- Takes the drive from the motor pinion of a mini servo. Working speed about 3,630 rpm; 9.4 mN m at stall; greased.
- Datum: underside of the rim, z up. Axis: fixed steel pin, 1.5 mm.
- Thrust pad Ø3.5 round the pin, top at z 0.3.
- Brass motor pinion 6.15 mm away: 7 teeth, module 0.3, 25°, tip Ø2.82, z −0.3 to 0.7. Reduction 34:7.
- Acetal wheel to be driven, 6.5 mm away on the same side: 52 teeth, module 0.2, 20°, tip Ø10.64, z 1.3–3.0. Reduction 4:1.
- On the opposite side a Ø3.25 shaft stands 7.14 mm away.
- The next gear on the pin starts at z 3.2.
- Quantity: 200,000 a year.

The loads here are small: 9.4 mN m is under 2 N at the wheel's 5.1 mm pitch radius and about 7 N at the pinion's 1.3 mm. Plain PA6 is enough, and it is unlike the brass and acetal it meets. It is injection moulded, wheel and pinion together.

The 34-tooth wheel is 1.1 mm wide, which leaves 0.2 mm under the driven wheel. At 10.59 mm across it passes the neighbouring shaft by 0.22 mm.

The pinion needs 13 teeth at module 0.2 and still has to fit round a 1.5 mm pin. With the teeth shifted outward, 0.36 mm of plastic remains between root and bore. That ring is the part's thinnest wall.

The underside is hollowed 0.35 mm so that the web rides on the thrust pad and the rim touches nothing. The bore has 0.04 mm of play and a lead-in for the pin.

The model, in CadQuery:

```python
"""First gear."""

import math
import cadquery as cq


class Stage:
    def __init__(self, pinion, wheel, module, angle, shift, addendum, thicker, rounds, gap, face):
        self.pinion, self.wheel, self.module, self.angle = pinion, wheel, module, angle
        self.shift, self.addendum, self.thicker = shift, addendum, thicker
        self.rounds, self.gap, self.face = rounds, gap, face


LEAD_IN = 0.2
DECK_PAD_TOP = 18.35
HOOD_PAD_TOP = 20.15
STAGES = [Stage(7, 34, 0.3, 25, 0.35, 1.2, 0.3, (0.35, 0.35), 0.075, 1.1),
          Stage(13, 52, 0.2, 20, 0.4, 1.4, 0.25, (0.35, 0.35), 0.05, 1.7),
          Stage(8, 32, 0.325, 25, 0.45, 1.4, 0.55, (0.3, 0.55), 0.07, 2.25),
          Stage(8, 20, 0.51, 22.5, 0.39, 1.08, -0.05, (0.45, 0.52), 0.1, 3.9)]
BACKLASH = 0.04  # off the wheels' teeth
CENTRES = [stage.module * (stage.pinion + stage.wheel) / 2 for stage in STAGES]
AXIAL_PLAY = 0.05
WHEEL_GAP = 0.2
WEB_RIM, WEB_DEPTHS = 1, (0.35, 0.85, 0.45)  # cored underside of the wheels
FIRST_Z = DECK_PAD_TOP + AXIAL_PLAY - WEB_DEPTHS[0]
SECOND_Z = HOOD_PAD_TOP + AXIAL_PLAY - WEB_DEPTHS[1]
THIRD_Z = SECOND_Z + STAGES[1].face + WHEEL_GAP
FIRST_H = THIRD_Z - AXIAL_PLAY - FIRST_Z
BORE_PLAY = 0.04
CENTRE_PIN_D = 1.5


def polar(radius, angle):
    return radius * math.cos(angle), radius * math.sin(angle)


def wheel_tip(k):
    stage = STAGES[k]
    return stage.module * (stage.wheel / 2 + 1 - stage.shift)


def wheel_root(k):
    stage = STAGES[k]
    return CENTRES[k] - pinion_tip(k) - stage.gap


def pinion_tip(k):
    stage = STAGES[k]
    return stage.module * (stage.pinion / 2 + stage.addendum)


def pinion_root(k):
    return CENTRES[k] - wheel_tip(k) - STAGES[k].gap


def involute_outline(stage, teeth, thicker, root, tip, root_round, phase):
    """A spur gear's section. The flanks run radially inside the base circle, and blend into the root. With phase 0 a tooth lies on +X, with 0.5 a gap."""
    alpha, pitch, blend = math.radians(stage.angle), 2 * math.pi / teeth, root_round * stage.module
    base, reach = stage.module * teeth / 2 * math.cos(alpha), root + blend
    foot = (math.pi / 2 + thicker) / teeth + math.tan(alpha) - alpha

    def flank(roll):
        """Radius and angle from the tooth's middle, that far along the base circle's tangent."""
        return math.hypot(base, roll), foot - roll / base + math.atan(roll / base)

    first, last = max(math.sqrt(max(reach ** 2 - base ** 2, 0)) - blend, 0), math.sqrt(tip ** 2 - base ** 2)
    points = [flank(first + (last - first) * share) for share in (0, 0.35, 0.6, 0.8, 1)]
    if first:
        start, end = points[0], (root, foot - first / base + math.atan((first + blend) / base))
    else:
        start, end = (math.sqrt(reach ** 2 - blend ** 2), foot), (root, foot + math.asin(blend / reach))

    section = cq.Workplane("XY")
    for k in range(teeth):
        mid = (k + phase) * pitch

        # up one flank
        low, bottom, *curve = [polar(r, mid - turn) for r, turn in (start, end, *points)]
        section = section.lineTo(*bottom) if k else section.moveTo(*bottom)
        section = section.radiusArc(low, blend)
        if not first:
            section = section.lineTo(*curve[0])
        section = section.threePointArc(curve[1], curve[2]).threePointArc(curve[3], curve[4])

        # across the tip and down the other
        low, bottom, *curve = [polar(r, mid + turn) for r, turn in (start, end, *points)]
        section = section.lineTo(*curve[4]).threePointArc(curve[3], curve[2]).threePointArc(curve[1], curve[0])
        if not first:
            section = section.lineTo(*low)
        section = section.radiusArc(bottom, blend)
    return section.close()


def wheel_outline(k):
    stage = STAGES[k]
    return involute_outline(stage, stage.wheel, -stage.thicker - BACKLASH / stage.module, wheel_root(k), wheel_tip(k), stage.rounds[1], 0)


def pinion_outline(k):
    """A gap faces its wheel, which lies toward -X in the second stage and toward +X in the others."""
    stage = STAGES[k]
    phase = 0.5 + (stage.pinion / 2 if k == 1 else 0)
    return involute_outline(stage, stage.pinion, stage.thicker, pinion_root(k), pinion_tip(k), stage.rounds[0], phase)


stage = 0
pin = CENTRE_PIN_D
height = FIRST_H

face, depth, rim = STAGES[stage].face, WEB_DEPTHS[stage], wheel_root(stage) - WEB_RIM
web = cq.Solid.makeCone(rim, rim - depth / 4, depth)
bore = cq.Workplane("XY").circle((pin + BORE_PLAY) / 2).extrude(height)
lead_in = cq.Solid.makeCone(pin / 2 + LEAD_IN, pin / 2, LEAD_IN, pnt=cq.Vector(0, 0, depth))

result = (
    wheel_outline(stage).extrude(face)
    .union(pinion_outline(stage + 1).extrude(height))
    .cut(cq.Workplane(obj=web))
    .cut(bore)
    .cut(cq.Workplane(obj=lead_in))
)
```
